Stem for a hand-operated needle valve in a laboratory vacuum line; 1,200 a year. It must shut tight, and leave the full orifice free after five turns.

Heights are from the orifice's edge, along the axis, outward. The brass body has a sharp-edged orifice of 5.5 mm, a 7 mm bore above it, and a side port of 5.5 mm centred at 3.5. It is tapped M8x1 from 13 to 32. At 32 lies a loose washer, which also ends the opening travel. PTFE packing for a 6 mm shaft sits from 33.5 to 37.5, under a nut whose face is at 43.5.

With the valve shut, the knob's bush covers 44.5 to 58.5. It has a 6.05 bore and an M4 set screw at 48.

Hand torque is about 0.5 N m. The stem meets solvent vapour at room temperature.

Solvent vapour and a sliding seal call for a smooth, corrosion-resistant shaft: 316 stainless, turned in one piece from bar.

The tip is a 60 degree cone, from 3.6 to 6.6 in diameter. It shuts on the orifice's sharp edge, a narrow line that seals with little force. Five turns lift it 5 mm. The tip then stands 3.4 above the edge, and the ring between them, about 50 mm², is twice the orifice's 24. The cone still half covers the side port, so full flow is not quite reached.

The M8x1 thread is 12 long, from 15 to 27. It stays fully engaged at both ends of the travel, and its upper shoulder meets the washer at 32 after exactly 5 mm.

Above it the shaft is 6 mm for packing and knob. At 0.5 N m it sees 16T/πd³ = 12 MPa. A flat, milled 0.6 deep from 44 up, takes the set screw. It starts outside the nut, so its edges never run in the packing.

The model, in OpenSCAD:

```openscad
// Valve stem, as it stands with the valve shut. The orifice's edge lies at z = -26, so a height in the brief is z + 26.

$fn = 96;

ORIFICE = 5.5;
SEAT_Z = -26;
SEAT_SLOPE = tan(60);
STEM_D = 6;
STEM_M = 8;
STEM_THREAD = [-11, 1];
STEM_END = 31.5;
STEM_FLAT = 2.4;
NEEDLE_D = 6.6;
NEEDLE_TIP = 3.6;
KNOB_Z = 18.5;
STEM_FLAT_Z = KNOB_Z - 0.5;
eps = 0.01;

// A solid of revolution about z through [diameter, z] corners.
module turned(profile) {
    rotate_extrude()
        polygon([for (p = profile) [p[0] / 2, p[1]]]);
}

// The point at diameter d of the needle's 60 degree cone, as it shuts on the edge of the reamed orifice.
function on_seat(d) = [d, SEAT_Z + (d - ORIFICE) / 2 * SEAT_SLOPE];

low = STEM_THREAD[0];
high = STEM_THREAD[1];

difference() {
    turned([
        [0, on_seat(NEEDLE_TIP)[1]],
        on_seat(NEEDLE_TIP),
        on_seat(NEEDLE_D),
        [NEEDLE_D, low - 0.7],
        [STEM_M, low],
        [STEM_M, high - 0.5],
        [STEM_M - 1, high],
        [STEM_D, high],
        [STEM_D, STEM_END - 0.5],
        [STEM_D - 1, STEM_END],
        [0, STEM_END]
    ]);
    translate([-STEM_D, -STEM_D, STEM_FLAT_Z])
        cube([2 * STEM_D, STEM_D - STEM_FLAT, STEM_END - STEM_FLAT_Z + eps]);
}
```
